Needed: a cover for the tail of a spindle motor that lets air in to the fan, keeps fingers out, and turns the air into the ducts of the motor's body. x is measured from the body's rear face in mm; y and z from the shaft axis.

- Body face: 76 wide, 71 high. M3 threads, 8 deep, at y ±31.2, z ±14.
- Ducts: four corner ones beyond |y| and |z| 19.3, two side ones at |z| below 7; all end at |y| 35.7 and |z| 32.5. Total area about 850 mm².
- Fan: 52 across, blades reaching x = 20, at 24,000 rpm.
- Bearing flange: 65.4 high, 4 thick, with screw heads to x = 7.
- Openings at most 6 wide.
- At most 50 long.
- Dust, knocks, about 75 °C at the joint. 5,000 a year.

Glass-filled nylon, PA6-GF30, stands the warm body face and knocks, and one moulding gives the box, the grille and the screw bosses together.

The mouth matches the 76 x 71 mm face. With 2 mm walls, its inside just encloses the ducts' outer edges, so the air is led into them. The cowl is 24.6 mm long and leaves about 2 mm between blades and grille. The sides have 3 degrees of draft for release.

Three rings of slots, 3.5 mm wide, are held by six spokes. They open about 830 mm², close to the area of the ducts, and stop a finger.

The four bosses stand on the body's ribs between the ducts and join the side walls. Wells sunk from outside leave a 3 mm floor under each screw head, so short screws reach the body, and the bosses are cored to walls of about 1.5 mm on three sides, which limits sink marks.

The part in build123d (millimetres):

```python
"""Cowl."""

from build123d import *

LENGTH = 228.6
BODY_L = 145
BODY_W = 76
BODY_H = 71
M3_CLEAR = 3.4


def four(y, z):
    return [(y, z), (-y, z), (-y, -z), (y, -z)]


COWL_SCREWS = four(31.2, 14)
TIP_X = -59
FAN_D = 52
COWL_L, COWL_WALL, COWL_DRAFT, COWL_R, COWL_CROWN = LENGTH + TIP_X - BODY_L, 2, 3, 4, 600
WELL_W, BOSS_W, WELL_FLOOR, GRILLE, GRILLE_W = 6.2, 9.2, 3, (9, 14.5, 20), 3.5


def across(x):
    return Plane.YZ.offset(x)


def cowl_form(inset):
    with BuildPart() as form:
        with BuildSketch(Plane.YZ):
            RectangleRounded(BODY_W - 2 * inset, BODY_H - 2 * inset, COWL_R - inset / 2)
        extrude(amount=COWL_L + 1, taper=COWL_DRAFT)
        with Locations((COWL_L - COWL_CROWN, 0, 0)):
            Sphere(COWL_CROWN - inset, rotation=(0, 0, 180), mode=Mode.INTERSECT)
        fillet(form.faces().filter_by(GeomType.SPHERE).edges(), 2 - inset / 2)
    return form.part


def cowl_wells():
    with BuildPart() as wells:
        with BuildSketch(across(WELL_FLOOR)), Locations(*COWL_SCREWS):
            RectangleRounded(WELL_W, WELL_W, 1.2)
        extrude(amount=COWL_L, taper=-1)
    return wells.part


with BuildPart() as cowl:
    add(cowl_form(0))
    add(cowl_form(COWL_WALL), mode=Mode.SUBTRACT)
    y, z = COWL_SCREWS[0]
    with BuildSketch(Plane.YZ), Locations(*four(y + 4, z)):  # screw bosses, joined to the side walls
        RectangleRounded(BOSS_W + 8, BOSS_W, 2.7)
    extrude(amount=COWL_L, taper=-1)
    add(cowl_form(0), mode=Mode.INTERSECT)
    add(cowl_wells(), mode=Mode.SUBTRACT)
    with BuildSketch(Plane.YZ):
        for r in GRILLE[::-1]:
            Circle(r + GRILLE_W / 2)
            Circle(r - GRILLE_W / 2, mode=Mode.SUBTRACT)
        for angle in 30, 90, 150:
            Rectangle(FAN_D, COWL_WALL, rotation=angle, mode=Mode.SUBTRACT)
        with Locations(*COWL_SCREWS):
            Circle(M3_CLEAR / 2)
    extrude(amount=COWL_L, mode=Mode.SUBTRACT)

result = cowl.part
```
